We need the wall of a round pedestal that lifts an industrial arm off the floor. Take the floor as datum. The wall stands on a steel foot ring, Ø466 outside and Ø220 inside, whose top is at 25 mm. It carries a steel top ring, Ø434 outside and Ø300 inside, whose underside is at 201 mm. The foot has an 82 mm wide notch on one side, where cables pass under the wall.

Inside, keep clear six floor anchors on a 276 mm circle and eight M12 threads that are cut through the top ring on a 352 mm circle. The arm brings up to 2,500 Nm of overturning, 1,480 Nm of twist and 1.7 kN of weight. The pedestal stands indoors among metal dust and splashes. Quantity: 2,000 a year.

The wall joins two steel rings, so I make it from weldable S235. Plate is laser-cut to a strip, rolled and welded along one seam. Large tube cut to length would also do, but a rolled strip gives exactly the diameter I want from ordinary plate.

The outside is Ø434, flush with the top ring. The height is 201 − 25 = 176 mm. With an 8 mm wall the inside is Ø418, which leaves 33 mm between the wall and the centres of the M12 threads.

Strength doesn't set the wall. Its section modulus is π × 213² × 8 = 1.14 million mm³, so 2,500 Nm makes about 2 MPa. The 8 mm gives the welds to the 25 mm rings enough metal. The shell has no holes, since the cables go through the notch in the foot; the lower weld stops there. It is painted after welding, with the rings.

CAD program (build123d, mm):

```python
"""Riser shell. z = 0 is its lower edge, which stands on the foot ring 25 mm above the floor."""

from types import SimpleNamespace as Sizes
from build123d import *

RISER_H = 226
RISER = Sizes(r=217, wall=8, top=25, hole=300)
FOOT = Sizes(r=233, inner=110, t=25, edge=12, notch_w=82, notch_x=188, anchor_r=138, anchor_d=22, anchors=6)  # anchors inside the riser
MIDDLE = [(0, 0)]


def disc(d, low, high, plane=Plane.XY, at=MIDDLE, hole=0, mode=Mode.ADD):
    with BuildSketch(plane.offset(low)) as drawn:
        with Locations(*at):
            Circle(d / 2)
            if hole:
                Circle(hole / 2, mode=Mode.SUBTRACT)
    extrude(drawn.sketch, amount=high - low, dir=plane.z_dir, mode=mode)


with BuildPart() as shell:
    disc(2 * RISER.r, 0, RISER_H - RISER.top - FOOT.t, hole=2 * (RISER.r - RISER.wall))

result = shell.part
```
